Please design the cross tie between the two upper links of a crawler's lifting arm.

The links' inner faces are 92 apart. Each link has three counterbored M5 screws on its centreline, 58, 90 and 122 ahead of the rear pivots, which reach 7 mm into the tie; the front pivots are at 180. A snagged probe can push the front pivots sideways with about 50 N, and the links must stay parallel.

Two leads, 5 and 6 mm thick, come in over one link. The 5 mm one runs forward above the tie and turns back ahead of it; the 6 mm one comes back from ahead. Three M4 cable clips hold them near the tie's front edge, then they have to get down between the lower links, whose inner faces are 52 apart. Room along the arm: 40 to 140 from the rear pivots. It is wet with sea water, and weight counts, as the arm lifts it. 12 a year.

A sideways push of 50 N at 180 mm makes 9 N m that tries to skew the links. A plate resists that better than separate rods. Each link takes half, 4.5 N m, on outer screws 64 apart: 70 N each, which is little for M5.

I mill it from 10 mm 6061 plate, 92 wide and 81 long. The thickness leaves 2.5 mm above and below the M5 threads in its edges. Bare, it would pit in sea water, so it is clear anodised, and its stainless screws go in with thread locker.

Two slots, each 57 x 26, open over a third of the area. They save weight, and the leads drop through one of them after the clips instead of going round the edge, where a moving link could catch them. The leads bend down over the edge of that slot, 8 mm behind the clips' screws, and a square edge could chafe them there as the arm moves. So the edges of both slots are rounded to 1 mm, above and below. The bars left at the sides are 12 wide, so the 8.5 mm threads end before they reach the slots. A 16 mm bar stays in the middle.

The front strip has three M4 threads for the clips. Three spare M3 threads lie beside the slots' rear ends.

The model, in build123d:

```python
"""Window plate, the tie between the upper links. The origin is midway between the rear pivots, at half the plate's thickness; forward is -y, up is +z."""

from functools import cache
from math import radians, tan
from build123d import *

X = Vector(1, 0, 0)
Z = Vector(0, 0, 1)
CUT = Mode.SUBTRACT
PITCH = {2: 0.4, 2.5: 0.45, 3: 0.5, 4: 0.7, 5: 0.8, 6: 1, 8: 1.25, 11.11: 1.27, 24: 1.5}
LEAD_IN = 0.5
UPPER_X = 46
PLATE_T = 10
WINDOW_PLATE = (50, 131)
WINDOW_SCREWS = (58, 90, 122)
WINDOW_X = 21
WINDOW_W = 26
WINDOW_Y = (61, 118)
WINDOW_CLIPS = [(-32, 126), (-3, 126), (28, 126)]


def at_z(z, points):
    return [(x, y, z) for x, y in points]


def mirrored(points):
    return [(s * x, y) for s in (-1, 1) for x, y in points]


def shape(*corners):
    """A flat face from corners (x, y), or (x, y, radius) where they are rounded."""
    face = Face(Wire.make_polygon([c[:2] for c in corners]))
    for x, y, r in (c for c in corners if len(c) > 2 and c[2]):
        face = face.fillet_2d(r, [face.vertices().sort_by_distance((x, y, 0))[0]])
    return face if face.normal_at().Z > 0 else -face


def panel(x0, x1, y0, y1, r=0):
    return shape((x0, y0, r), (x1, y0, r), (x1, y1, r), (x0, y1, r))


def hole_body(d, depth, kind, through, head, sink):
    """The room of one hole, along +z from its mouth."""
    r, top = d / 2, head[1] if head else 0
    outline = [(0, 0)] + ([(head[0] / 2, 0), (head[0] / 2, top)] if head else [])
    mouth = sink / 2 if sink else r + LEAD_IN if kind == "seat" else r
    outline += [(mouth, top), (r, top + mouth - r)] if mouth > r else [(r, top)]
    outline.append((r, depth))
    if not through and kind in ("tap", "ream"):
        r, depth = (r - PITCH[d] / 2, depth + 1.6 * PITCH[d]) if kind == "tap" else (r - 0.1, depth + 0.6)
        outline += [(r, outline[-1][1]), (r, depth)]
    outline.append((0, depth if through or kind in ("seat", "flat") else depth + r * tan(radians(20))))
    return Solid.revolve(Plane.XZ * shape(*outline), 360, Axis.Z)


def hole(points, way, d, depth, kind="drill", through=False, head=None, sink=0):
    """Holes from these points into the piece. kind: drill, flat (flat-bottomed), tap, ream or seat (bored, with a lead-in)."""
    room = hole_body(d, depth, kind, through, head, sink)
    add([Plane(p, z_dir=way) * room for p in points], mode=CUT, clean=False)


def tapped(m, points, way, depth, through=False):
    hole(points, way, m, depth, "tap", through)


@cache
def make_window_plate():
    with BuildPart() as plate:
        with BuildSketch():
            add(panel(-UPPER_X, UPPER_X, -WINDOW_PLATE[1], -WINDOW_PLATE[0]))
            with Locations(*mirrored([(WINDOW_X, -sum(WINDOW_Y) / 2)])):
                SlotOverall(WINDOW_Y[1] - WINDOW_Y[0], WINDOW_W, rotation=90, mode=CUT)
        extrude(amount=PLATE_T / 2, both=True)
        fillet([edge for face in plate.faces().filter_by(Axis.Z) for wire in face.inner_wires() for edge in wire.edges()], 1)  # the leads bend down over a slot's edge
        tapped(4, [(x, -y, PLATE_T / 2) for x, y in WINDOW_CLIPS], -Z, PLATE_T, through=True)
        tapped(3, at_z(PLATE_T / 2, [(x, -WINDOW_Y[0] - 3) for x in (-39, 0, 39)]), -Z, PLATE_T, through=True)
        for s in (-1, 1):
            tapped(5, [(s * UPPER_X, -y, 0) for y in WINDOW_SCREWS], -s * X, 8.5)
    return plate.part


result = make_window_plate()
```
